Design the leaf of a toy fridge's lower door. Measure from the opening's lower left front corner.
- The opening, 143 mm wide and 181 mm high, has edges rounded to 1 mm.
- The upright axis is 7.5 mm from the left and 7 mm behind the front. The door opens at least 100 degrees.
- A steel bracket, 1.21 mm thick and 11 mm wide, lies on each end and the inner face. Its pin's collar adds 0.6 mm; a rivet head, 4.6 x 0.5 mm, faces the leaf. Two tapping screws, 2.9 x 8 mm, hold it, 7.5 and 19.5 mm from its outer face.
- Vertical play: 0.6 mm.
- Shut, the inner face meets a 6 mm magnet 12 mm deep, 134 mm across and 173 mm up.
- A handle's screws, 3 mm countersunk with 6 mm heads, 50 mm apart, enter from inside.
- Forced against the open stop, the handle takes 60 N.
- 20,000 a year, indoors.

Height follows from the stack: 181 less two brackets, two collars and the play leaves 176.8 mm. The width is 139 mm, with 2 mm free on each side.

The leaf is 9 mm MDF, routed and painted. With its inner face 5 mm behind the axis, the outer face is 4 mm in front of it. The hinge-side corner then swings on less than 7 mm and clears the side board at 7.5. The leaf opens to 116 degrees, where its face meets the side's front edge.

The handle is upright at mid-height, 119.5 mm from the axis, so both brackets share the load. Bending at the stop is 60 x 110 / 2,387 = 2.8 MPa, which is small for MDF.

Each end has a recess 5 mm wide and 1 mm deep for the rivet head, so the bracket lies flat. A 6.1 mm seat, 2 mm deep, takes a steel disc for the magnet.

The model, in FreeCAD:

```python
"""Lower fridge door."""

import FreeCAD as App
import Part
from FreeCAD import Vector

T = 9  # board thickness
EDGE_R = 1
CORNER_R = 1.5
FRIDGE_W = 143  # clear opening
BASE_Z, SHELF_Z = 29, 219  # undersides
FLOOR_Z = BASE_Z + T
FASCIA_T = 12  # depth of the shut door's inner face behind the opening's front
SCREW_HEAD = 6
CLEAR_D = 3.3
PILOT_D = 2.1
PILOT_SPARE = 0.6
BRACKET_SCREW = 8
GLUE_GAP = 0.1
DOOR_GAP, PIVOT_IN, END_PLAY = 2, 7.5, 0.6
DOOR_BACK, PIVOT_Y = FASCIA_T, 7  # shut doors and pins stand back from the boards' front edges
DOOR_INNER = DOOR_BACK - PIVOT_Y  # from the pivot to the door's inner face
COLLAR_H = 0.6
HEAD_SEAT_D, HEAD_SEAT_DEEP = 5, 1  # room for the rivet head, so that the flange bears on the door's end
SHEET = 1.21
BRACKET_ZS = (7.5, 19.5)
DOOR_LIFT = COLLAR_H + SHEET
HANDLE_IN = 14
HANDLE_PITCH = 50
MAGNET_D = 6
STRIKER_H = 2
MAGNET_IN = 8.5

height = SHELF_Z - FLOOR_Z

# The door lies on its inner face, with the pivot line at x = 0
x0, x1 = DOOR_GAP - PIVOT_IN, FRIDGE_W - PIVOT_IN - DOOR_GAP
y0, y1 = DOOR_LIFT, height - END_PLAY - DOOR_LIFT


def is_level(edge):
    return abs(edge.Vertexes[0].Z - edge.Vertexes[-1].Z) < 1e-6


leaf = Part.makeBox(x1 - x0, y1 - y0, T, Vector(x0, y0, 0))
leaf = leaf.makeFillet(CORNER_R, [e for e in leaf.Edges if not is_level(e)])
leaf = leaf.makeFillet(EDGE_R, [e for e in leaf.Edges if is_level(e)])

# Handle screws, countersunk in the inner face
for s in (-1, 1):
    pos = Vector(x1 - HANDLE_IN, height / 2 + s * HANDLE_PITCH / 2, 0)
    leaf = leaf.cut(Part.makeCylinder(CLEAR_D / 2, T, pos))
    leaf = leaf.cut(Part.makeCone(SCREW_HEAD / 2, 0, SCREW_HEAD / 2, pos))

# Pilot holes for the bracket screws, which pass through the sheet first
bracket_screws = [(0, COLLAR_H + z) for z in BRACKET_ZS]
bracket_screws += [(0, height - END_PLAY - COLLAR_H - z) for z in BRACKET_ZS]
for x, y in bracket_screws:
    pilot = Part.makeCylinder(PILOT_D / 2, BRACKET_SCREW + PILOT_SPARE - SHEET, Vector(x, y, 0))
    leaf = leaf.cut(pilot)

# Seat for the striker disc
disc_seat = Part.makeCylinder(
    (MAGNET_D + GLUE_GAP) / 2,
    STRIKER_H,
    Vector(FRIDGE_W - PIVOT_IN - MAGNET_IN, height - MAGNET_IN, 0),
)
leaf = leaf.cut(disc_seat)

# Rivet head seats in both ends
for y in (y0, y1):
    head_seat = Part.makeCylinder(
        HEAD_SEAT_D / 2,
        2 * HEAD_SEAT_DEEP,
        Vector(0, y - HEAD_SEAT_DEEP, DOOR_INNER),
        Vector(0, 1, 0),
    )
    leaf = leaf.cut(head_seat)

result = leaf
Part.show(result)
```
